- Ties two suspension pivots to the two main webs of a warehouse robot's chassis.
- Datum: robot's middle plane for widths, floor for heights.
- Stands on a floor plate whose top is at 33.
- Webs: 10 thick as rolled, from 190 to 200 each side. A jig sets their place, not this part. Where they pass through, their top edge is at 58; directly behind, they rise to 140 and butt against it.
- Pivot lugs, 8 thick, butt against its rear face at 306 to 314 and 356 to 364 each side. Pivot axis at height 69.
- A swinging arm passes over it between the lugs, no lower than 53.
- Cable looms pass through along the floor between the webs, up to 35 high.
- Load: up to 7 kN upward on each pivot, at 335 from the middle.
- Dry halls. 1,500 a year.

Everything this part joins meets it edge-on or face-on, so a flat laser-cut plate does the job: 8 mm S355, 728 mm wide, welded all round.

The jig places the webs, so the plate must not fight it. Its slots are 11.4 mm wide, 0.7 mm of play on each side of a 10 mm web, and the weld closes the gap.

For the looms I cut an arch 360 mm wide that rises 39 mm above the floor plate, with 12 mm corner radii. The section over it is the weakest between the webs, 68 mm high. Taken alone, it sees 7 kN × 140 mm = 980 N m, and 980,000/(8 × 68²/6) = 159 MPa, well under the steel's 355.

From 140 mm at the webs the top edge slopes down to 79 mm at the inner lugs. Beyond them it drops to 50 mm, which lets the arm swing over it; that low strip relies on its weld to the floor plate.

The model, in CadQuery:

```python
"""Cross member. Ties the rockers' pivots to the webs; the looms pass under its arch. Its y is the height over the floor."""

import cadquery as cq

FLOOR_Z = 27
FLOOR_T = 6
BED_Z = FLOOR_Z + FLOOR_T
WEB_Y = 190
WEB_T = 10
WEB_LOW = 58
MEMBER_T = 8
MEMBER_TOP = 140
MEMBER_ARCH = (360, 72)
MEMBER_LOW = 50
SLOT_PLAY = 0.7
PIVOT_Z = 69
PIVOT_Y = 335
LUG_GAP = 42
LUG_T = 8
LUG_Y = PIVOT_Y - LUG_GAP / 2  # outer face of the inner lug

end, inner, outer = LUG_Y + LUG_GAP + LUG_T, WEB_Y - SLOT_PLAY, WEB_Y + WEB_T + SLOT_PLAY
half = [(MEMBER_ARCH[0] / 2, MEMBER_ARCH[1]), (MEMBER_ARCH[0] / 2, BED_Z), (inner, BED_Z), (inner, WEB_LOW), (outer, WEB_LOW), (outer, BED_Z),
        (end, BED_Z), (end, MEMBER_LOW), (LUG_Y, MEMBER_LOW), (LUG_Y, PIVOT_Z + 10), (WEB_Y + WEB_T, MEMBER_TOP)]

result = (
    cq.Workplane("XY")
    .polyline(half + [(-y, z) for y, z in reversed(half)])
    .close()
    .extrude(MEMBER_T)
    .edges("|Z")
    .filter(lambda e: abs(e.Center().y - MEMBER_ARCH[1]) < 0.01)
    .fillet(12)
)
```
